This fixed foot carries a robot arm that turns about a vertical axis, with 1.5 kN m of tilting and 1.2 kN m of twist, in oil mist, 300 a year. From that axis and the underside: the plate below has M16 holes at (±150, ±150) and 12 mm dowels at (±126, 116), the one at −126 a diamond pin; a reducer's 155 mm spigot ends at height 79, with nine M10 threads on 125 mm, a 6 mm dowel at 20° and a grease drain at (47, −21), its turning 182 mm case ends at 87, and the turret turns at 145. Cables descend a 45 mm sleeve, flanged at height 66 with four M4 on 68 mm, to a 182 × 120 mm connector plate at y = 285 (M5 at x = −82, −13, 82, heights 11 and 115), while a stop bar on M12 screws at (±40, 221), height 127, brings 7.4 kN sideways, and a 98 × 66 mm battery hatch closes the +x side, centred at y = 228, height 70, on four M4 screws 88 × 56 mm apart. Up into the deck go an M6 screw at (−115, 0) for the cables' clip and two M5 earth screws, 48 mm from the axis at 60° and 100°. A 6 mm pin through the turret, 141 mm from the axis at −45°, enters the rim when the arm's turn is at zero.

The base joins a round reducer seat, four feet and a hollow connector box. A sand casting in ductile iron makes that in one piece without tooling that 300 a year could not repay. One core forms the room under the deck and the box behind it; walls are about 12 mm, with 1.5° of draft.

The deck is 13 mm thick under the reducer. Tilting pulls its worst M10 screw with 1.5 kN m / (9 × 62.5 mm / 2) = 5.3 kN. The spigot centres the reducer, so its dowel enters a radial slot and only sets the angle.

Ribs up both edges of each foot carry the load into the drum. The drum's rim ends at 143 mm, 2 mm below the turret. Seats for the stop bar, hatch and connector plate are milled after casting, and the grease drain is drilled through to the side.

The model, in CadQuery:

```python
"""Base."""

import math
import cadquery as cq

TURRET_Z = 145  # the turret's underside, above the feet
DRAFT, STOCK = 1.5, 3  # of the casting: degrees, and mm left for machining
LEAD = 0.5  # lead-in of seats and spigots
SLIP, SLOT_TRAVEL = 0.02, 1  # the play of a dowel in the piece that slips over it, and its room along a slot
PITCH = {2.5: 0.45, 3: 0.5, 4: 0.7, 5: 0.8, 6: 1, 8: 1.25, 10: 1.5, 12: 1.75, 16: 2, 20: 2.5}
CLEAR = {3: 3.4, 4: 4.5, 5: 5.5, 6: 6.6, 8: 9, 10: 11, 12: 13, 16: 18, 20: 22}
EARTH_THREAD = 9  # depth of the M5 under each earth lug
DRILL_POINT = 140


def polar(r, angle):
    return r * math.cos(math.radians(angle)), r * math.sin(math.radians(angle))


def ring(pcd, count, start=0):
    return [polar(pcd / 2, start + 360 * k / count) for k in range(count)]


def corners(a, b, centre=(0, 0)):
    return [(centre[0] + i * a, centre[1] + k * b) for i, k in ((1, 1), (-1, 1), (-1, -1), (1, -1))]


def top(z):
    """Faces of a piece, by the way that they look: a plane, and 1 or -1 as the face looks along its normal or against it. Points on top and under are (x, y), on the sides (y, z), on the rear (x, z)."""
    return cq.Plane((0, 0, z), (1, 0, 0), (0, 0, 1)), 1


def under(z):
    return cq.Plane((0, 0, z), (1, 0, 0), (0, 0, 1)), -1


def right(x, y=0, z=0):
    return cq.Plane((x, y, z), (0, 1, 0), (1, 0, 0)), 1


def left(x, y=0, z=0):
    return cq.Plane((x, y, z), (0, 1, 0), (1, 0, 0)), -1


def rear(y):
    return cq.Plane((0, y, 0), (1, 0, 0), (0, -1, 0)), -1


def turned(profile):
    """A solid of revolution about z, from its (radius, z) outline."""
    return cq.Workplane("XZ").polyline(profile).close().revolve(360, (0, 0, 0), (0, 1, 0))


def cutters(face, at, profile):
    """Turned cutters at points of a face; z of the profile points out of the metal."""
    plane, hand = face
    tool = turned([(r, z * hand) for r, z in profile]).val()
    return cq.Workplane(plane).pushPoints(at).eachpoint(lambda spot: tool.moved(spot), True)


def holes(face, at, kind, d, depth, fine=None):
    """Drilled, tapped or reamed holes. depth: of the full size."""
    drill, drilled, pilot = d, depth, []
    if kind == "tap":
        pitch = fine or PITCH[d]
        drill, drilled = round(d - pitch + 0.01, 1), depth + 2 * pitch
    elif kind == "ream":
        drill, drilled = round(d - 0.2, 1), depth + 0.5
    if kind != "drill":
        pilot = [(drill / 2, -depth), (drill / 2, -drilled)]
    tip = drilled + drill / 2 / math.tan(math.radians(DRILL_POINT / 2))
    return cutters(face, at, [(0, STOCK), (d / 2, STOCK), (d / 2, -depth), *pilot, (0, -tip)])


def bore(face, steps, at=((0, 0),), above=STOCK + 2):
    """A stepped bore: (diameter, depth from the face, lead-in) from the mouth inward. A step with a lead-in is a seat, H7."""
    d, _, lead = steps[0]
    points, z = [(0, above), (d / 2 + lead, above)], 0
    for d, depth, lead in steps:
        points += [(d / 2 + lead, z), (d / 2, z - lead), (d / 2, -depth)]
        z = -depth
    return cutters(face, at, list(dict.fromkeys([*points, (0, z)])))


GROOVE_W = 3.4
GROOVE_DEPTH = 2


def groove(face, ring_bore):
    """Face groove of an O-ring, by the ring's bore."""
    r = ring_bore / 2 - 0.3
    return cutters(face, [(0, 0)], [(r, 1), (r + GROOVE_W, 1), (r + GROOVE_W, -GROOVE_DEPTH), (r, -GROOVE_DEPTH)])


def oblong(u0, u1, v0, v1, radius=0):
    sketch = cq.Sketch().push([((u0 + u1) / 2, (v0 + v1) / 2)]).rect(u1 - u0, v1 - v0).reset()
    return sketch.vertices().fillet(radius).reset() if radius else sketch


def milled(face, shape, above=12):
    """The stock over a machined face."""
    plane, hand = face
    return cq.Workplane(plane).placeSketch(shape).extrude(hand * above)


# the reducer of J1 hangs upside down from the turret, its output on the deck
RV_J1_OUTPUT, RV_J1_OUTPUT_Z = 155, 66
RV_J1_BOLTS, RV_J1_DOWEL_AT = ring(125, 9), polar(62.5, 20)
DOWEL = 6


def clocking_slot(face, at):
    """A pilot centres the piece, so its dowel only keeps it from turning: the slot runs toward the axis."""
    d, depth = DOWEL + SLIP, 8.5
    slot = (
        cq.Workplane(face[0])
        .workplane(offset=-depth)
        .pushPoints([at])
        .slot2D(SLOT_TRAVEL + d, d, math.degrees(math.atan2(at[1], at[0])))
        .extrude(depth + STOCK)
    )
    return slot.union(holes(face, [at], "drill", round(d - 0.2, 1), depth + 0.5))


BASE_R, BASE_H, BASE_WALL = 150, 143, 12
BASE_BOX_W, BASE_BOX_Y, BASE_BOX_H = 100, 285, 125  # half width, rear face, height
BASE_PAD_X, BASE_PAD_W, BASE_PAD_H = 153, 56, 118
FOOT_AT, FOOT_R, FOOT_T, FOOT_RIB_H = 150, 26, 28, 52
FOOT_HOLES, FOOT_DOWELS = corners(FOOT_AT, FOOT_AT), [(126, 116), (-126, 116)]
DECK_UNDER, DECK_TOP = 66, 84
CARRIER_Z = TURRET_Z - RV_J1_OUTPUT_Z
SLEEVE_D = 45
SLEEVE_HOLES = ring(68, 4, 45)
STOP_SEAT = BASE_BOX_H + 2
STOP_SCREW = 12
BAR_ROOT = (-55, 55, 204, 238)
BAR_HOLES = [(-40, 221), (40, 221)]
BASE_WINDOW = (-76, 76, 24, 102)
BASE_PLATE_HOLES = [(x, z) for x in (-82, -13, 82) for z in (11, 115)]
PLUG_D, PLUG_PITCH, DRAIN_AT, DRAIN_Z, DRAIN_X = 10, 1, (47, -21), 72.5, BASE_PAD_X - 2  # grease leaves J1 through the deck to a plug on the far side
HATCH_X, HATCH_AT, HATCH_WINDOW, HATCH_HOLES = BASE_BOX_W - 2.5, (228, 70), (-38, 38, -22, 22), corners(44, 28)  # of the battery
BASE_FLOOR_Z, BASE_CLIP_X, TRUNK_REACH = BASE_WALL - 2, -92, 23  # the cables' clip hangs under the deck, its screw beside the cables
BASE_EARTH_R, BASE_EARTH_ANGLES = 48, (60, 100)
J1_ZERO_AT = polar(141, -45)  # J1 is at zero when a pin drops through the disc into the rim
BASE_CUTS = {
    "screw face under the deck": bore(under(DECK_UNDER), [(152, 0, 0), (SLEEVE_D, CARRIER_Z - DECK_UNDER + 1, LEAD)]),
    "carrier screws": holes(under(DECK_UNDER), RV_J1_BOLTS, "drill", CLEAR[10], 19),
    "sleeve screws": holes(under(DECK_UNDER), SLEEVE_HOLES, "tap", 4, 8),
    "sleeve O-ring": groove(under(DECK_UNDER), 51),
    "clamp screw": holes(under(DECK_UNDER), [(BASE_CLIP_X - TRUNK_REACH, 0)], "tap", 6, 10),
    "earth threads": holes(under(DECK_UNDER), [polar(BASE_EARTH_R, a) for a in BASE_EARTH_ANGLES], "tap", 5, EARTH_THREAD),
    "foot holes": holes(under(0), FOOT_HOLES, "drill", CLEAR[16], FOOT_T + 2),
    "foot dowels": holes(under(0), FOOT_DOWELS, "ream", 12, 16),
    "carrier seat": bore(top(DECK_TOP - 2), [(RV_J1_OUTPUT + 14, 0, 0), (RV_J1_OUTPUT, DECK_TOP - 2 - CARRIER_Z, LEAD)]),
    "carrier dowel": clocking_slot(top(CARRIER_Z), RV_J1_DOWEL_AT),
    "zero hole": holes(top(BASE_H), [J1_ZERO_AT], "ream", DOWEL, 8),
    "foot spot faces": bore(top(FOOT_T - 2), [(34, 0, 0)], FOOT_HOLES),
    "stop threads": holes(top(STOP_SEAT), BAR_HOLES, "tap", STOP_SCREW, 18),
    "drain mouth": holes(top(CARRIER_Z), [DRAIN_AT], "drill", 8, 7.5),
    "fixture holes": holes(top(DECK_TOP), ring(210, 4, 30), "tap", 8, 23),  # plugged after machining
    "drain spot face": bore(right(DRAIN_X), [(18, 0, 0)], [(DRAIN_AT[1], DRAIN_Z)]),
    "drain": holes(right(DRAIN_X), [(DRAIN_AT[1], DRAIN_Z)], "tap", PLUG_D, 10, fine=PLUG_PITCH),
    "drain way": holes(right(DRAIN_X), [(DRAIN_AT[1], DRAIN_Z)], "drill", 8.8, DRAIN_X - DRAIN_AT[0]),
    "hatch screws": holes(right(HATCH_X, *HATCH_AT), HATCH_HOLES, "tap", 4, 7),
    "plate screws": holes(rear(BASE_BOX_Y), BASE_PLATE_HOLES, "tap", 5, 10),
}
BASE_FACES = {  # each face is milled over an outline in its own plane
    "seat of the stop bar": milled(top(STOP_SEAT), oblong(-70, 70, BAR_ROOT[2] - 8, BAR_ROOT[3] + 8)),
    "seat of the clip": milled(under(DECK_UNDER), oblong(BASE_CLIP_X - 34, BASE_CLIP_X + 28, -12, 12, 10), 3),
    "recess for the rating plate": milled(left(3 - BASE_PAD_X), oblong(-48, 48, 54, 110, 7), 7),
    "seat of the hatch": milled(right(HATCH_X, *HATCH_AT), oblong(-51, 51, -35, 35, 7), 7),
    "window of the hatch": milled(right(HATCH_X - BASE_WALL, *HATCH_AT), oblong(*HATCH_WINDOW, 7), BASE_WALL + 1),
}


def cast(shape, height, z=-STOCK, taper=DRAFT):
    """A drafted block that stands on z."""
    return cq.Workplane("XY", origin=(0, 0, z)).placeSketch(shape).extrude(height, taper=taper)


def base_foot():
    """One foot along x, with a rib up each edge."""
    reach = FOOT_AT * math.sqrt(2)
    plan = (
        cq.Sketch()
        .polygon([(125, -52), (reach + 7, -FOOT_R + 1), (reach + 7, FOOT_R - 1), (125, 52), (125, -52)])
        .push([(reach, 0)])
        .circle(FOOT_R)
        .reset()
        .clean()
    )
    slope = (
        cq.Workplane("XZ")
        .polyline([(140, FOOT_RIB_H), (reach - 14, FOOT_T), (260, FOOT_T), (260, 70), (140, 70)])
        .close()
        .extrude(70, both=True)
    )
    pocket = (
        cq.Workplane("XY", origin=(0, 0, FOOT_T))
        .polyline([(120, -40), (reach + 10, -10), (reach + 10, 10), (120, 40)])
        .close()
        .extrude(FOOT_RIB_H, taper=-4)
    )
    return cast(plan, FOOT_RIB_H + STOCK).cut(slope).cut(pocket)


def base_skin():
    body = (
        cast(oblong(-BASE_BOX_W - 2, BASE_BOX_W + 2, 60, BASE_BOX_Y + STOCK + 3, 10), BASE_BOX_H + STOCK)
        .faces(">Z")
        .edges()
        .fillet(4)
        .union(cast(oblong(-BASE_PAD_X - 2, BASE_PAD_X + 2, -BASE_PAD_W - 2, BASE_PAD_W + 2, 6), BASE_PAD_H + STOCK))
        .union(cast(cq.Sketch().circle(BASE_R + 1), BASE_H + 2 * STOCK))
    )
    foot = base_foot().val()
    feet = cq.Workplane("XY").polarArray(0, 45, 360, 4).eachpoint(lambda spot: foot.moved(spot), True)

    # the seams where the feet run into the body are rounded
    outer_edges = cq.Compound.makeCompound(body.edges().vals() + feet.edges().vals())

    def is_seam(edge):
        middle = cq.Vertex.makeVertex(*edge.positionAt(0.5).toTuple())
        return middle.distance(outer_edges) > 1e-3

    body = body.union(feet).edges().filter(is_seam).fillet(6)

    boss = cast(  # boss of the stop bar
        oblong(BAR_ROOT[0] - 6, BAR_ROOT[1] + 6, BAR_ROOT[2] - 6, BAR_ROOT[3] + 6, 12),
        STOP_SEAT - BASE_BOX_H + 2 + STOCK,
        z=BASE_BOX_H - 2,
        taper=50,
    )
    well = BASE_R - BASE_WALL - 4  # round the reducer
    return body.union(boss).cut(
        turned([(0, DECK_TOP), (well - 8, DECK_TOP), (well - 3, DECK_TOP + 5), (well, BASE_H + STOCK + 1), (0, BASE_H + STOCK + 1)])
    )


def base_room():
    """The cable way under the deck and the connector box."""
    r, w = BASE_R - BASE_WALL, BASE_BOX_W - BASE_WALL
    end = BASE_BOX_Y - BASE_WALL - 3
    window = cq.Workplane("XZ", origin=(0, BASE_BOX_Y + 10, 0)).placeSketch(oblong(*BASE_WINDOW, 10)).extrude(30)
    return (
        cq.Workplane("XZ", origin=(0, end, 0))
        .placeSketch(oblong(-w, w, BASE_FLOOR_Z, BASE_BOX_H - BASE_WALL, 8))
        .extrude(end - 90)
        .cut(cq.Workplane("XY", origin=(0, 0, DECK_UNDER - 2)).circle(BASE_R - 3).extrude(BASE_H))
        .union(turned([(0, -STOCK - 1), (r, -STOCK - 1), (r - 2, DECK_UNDER - 8), (r - 8, DECK_UNDER - 2), (0, DECK_UNDER - 2)]))
        .union(window)
    )


base = (
    base_skin()
    .cut(base_room())
    .intersect(cq.Workplane("XY").box(400, BASE_BOX_Y + 200, BASE_H, centered=False).translate((-200, -200, 0)))
)
for tool in [*BASE_FACES.values(), *BASE_CUTS.values()]:
    base = base.cut(tool)

result = base
```
